Two of these fingers, turned half round from each other, hold a paper cup under a coffee spout. Datum: midway between the gripper's two jaws, at their height; z toward the cup, jaws at mid-travel.

- Jaw: a 9.96 mm rod along x at y = 13, z = 0, free from x = 42 to 58. At x = 50 it has a notch 6 mm wide, its floor 4 mm from the rod's axis toward +y.
- The jaw moves 8 mm either way. At the closed end the finger must clear the gripper's side, which reaches x = 33.
- The other jaw's rod, also 9.96 mm, lies at y = -13, z = 0. Its tail comes out on this finger's side, to x = 40 at mid-travel and x = 48 closed, and the finger must clear it.
- Cup pad: flat back, 32 along z and 20 along y, bonded at x = 42, centred on y = 0, z = 130.
- A stalled motor pushes with up to 156 N at the pad.
- The finger must not turn on the rod, and must come off for cleaning.
- Coffee, milk, hot water.
- 600 a year.

At 600 a year I mill the finger from 6061-T6 flat bar and anodise it against coffee and cleaner.

The blade is 20 mm wide and 8 thick, with its flat inner face at x = 42 for the pad. It ends at z = 146, level with the pad's edge. Closed, the face stands at x = 34 and clears the gripper by 1 mm. Where the blade leaves the heel, the lever is 130 - 35 = 95 mm, so a stall gives 156 x 95 / 213 = 70 MPa.

The jaw is 13 mm off the cup's centre line, so the heel steps aside to it. The heel is 16 mm thick and grips the rod's whole free length. Below z = 9 it stops at y = -7, 1 mm clear of the other jaw's rod. A ramp and a 15 mm radius lead its force into the blade.

A 1 mm slit lets an M5 screw close the heel round the rod. The screw's axis lies 6.6 mm from the rod's, so its shank passes through the notch. It clamps the finger and also keys it against turning or sliding off.

CAD program (OpenSCAD, mm):

```openscad
// Cup finger.

$fn = 96;
eps = 0.01;

MODULE = 1;
PINION_TEETH = 18;
PITCH_R = MODULE * PINION_TEETH / 2;
JAW_D = 10;
JAW_Y = PITCH_R - MODULE + JAW_D / 2;
FINGER_X = 42;
FINGER_T = 8;
FINGER_W = 20;
// the finger's heel steps aside to its jaw
HEEL_L = 9;
HEEL_STEP = 10;
HEEL_YS = [JAW_D / 2 + 1 - JAW_Y, JAW_Y + 12];
HEEL_T = 16;
HEEL_RAMP = 16;
HEEL_SLIT = 1;
PINCH_Y = 6.6;
PINCH_CLEAR_TO = 3.5;
M5_CLEAR = 5.5;
PINCH = [FINGER_X + HEEL_T / 2, JAW_Y + PINCH_Y, -HEEL_L];
VEE_L = 32;
FINGER_L = 130;  // from the jaw to the vessel's axis; the long ones carry the cup under the spout
FOOT_R = 15;
TIP_R = 4;

near = HEEL_YS[0];
far = HEEL_YS[1];

function arc(centre, r, from, to, steps = 24) =
    [for (i = [0:steps]) let (a = from + (to - from) * i / steps)
        centre + r * [cos(a), sin(a)]];

// Round the heel, from the inner face to the foot of its ramp on the blade's back.
module cup_finger_profile() {
    back = FINGER_X + HEEL_T;
    top = HEEL_L + HEEL_STEP;
    blade = FINGER_X + FINGER_T;
    tip = FINGER_L + VEE_L / 2;
    ramp = atan((HEEL_T - FINGER_T) / HEEL_RAMP);
    foot = [blade + FOOT_R, top + HEEL_RAMP + FOOT_R * tan(ramp / 2)];

    polygon(concat(
        [[FINGER_X, -HEEL_L], [back, -HEEL_L], [back, top]],
        arc(foot, FOOT_R, 180 + ramp, 180),
        arc([blade - TIP_R, tip - TIP_R], TIP_R, 0, 90),
        [[FINGER_X, tip]]
    ));
}

difference() {
    translate([0, far, 0])
        rotate([90, 0, 0])
            linear_extrude(far + FINGER_W / 2)
                cup_finger_profile();

    // The blade and the heel each keep to their own side.
    translate([0, FINGER_W / 2, HEEL_L + HEEL_STEP])
        cube([2 * FINGER_X, 30, 200]);
    translate([0, near - 30, HEEL_L - 30])
        cube([2 * FINGER_X, 30, 30]);

    // Jaw bore and the slit that lets it clamp.
    translate([FINGER_X - eps, JAW_Y, 0])
        rotate([0, 90, 0])
            cylinder(d = JAW_D, h = HEEL_T + 2 * eps);
    translate([FINGER_X - eps, JAW_Y, -HEEL_SLIT / 2])
        cube([HEEL_T + 2 * eps, far, HEEL_SLIT]);

    // Pinch screw: clearance below the slit, thread above.
    translate(PINCH) {
        translate([0, 0, -eps])
            cylinder(r = 2.5, h = 2 * HEEL_L + HEEL_STEP + 2 * eps);
        translate([0, 0, -eps])
            cylinder(d = M5_CLEAR, h = HEEL_L + PINCH_CLEAR_TO + eps);
    }
}
```
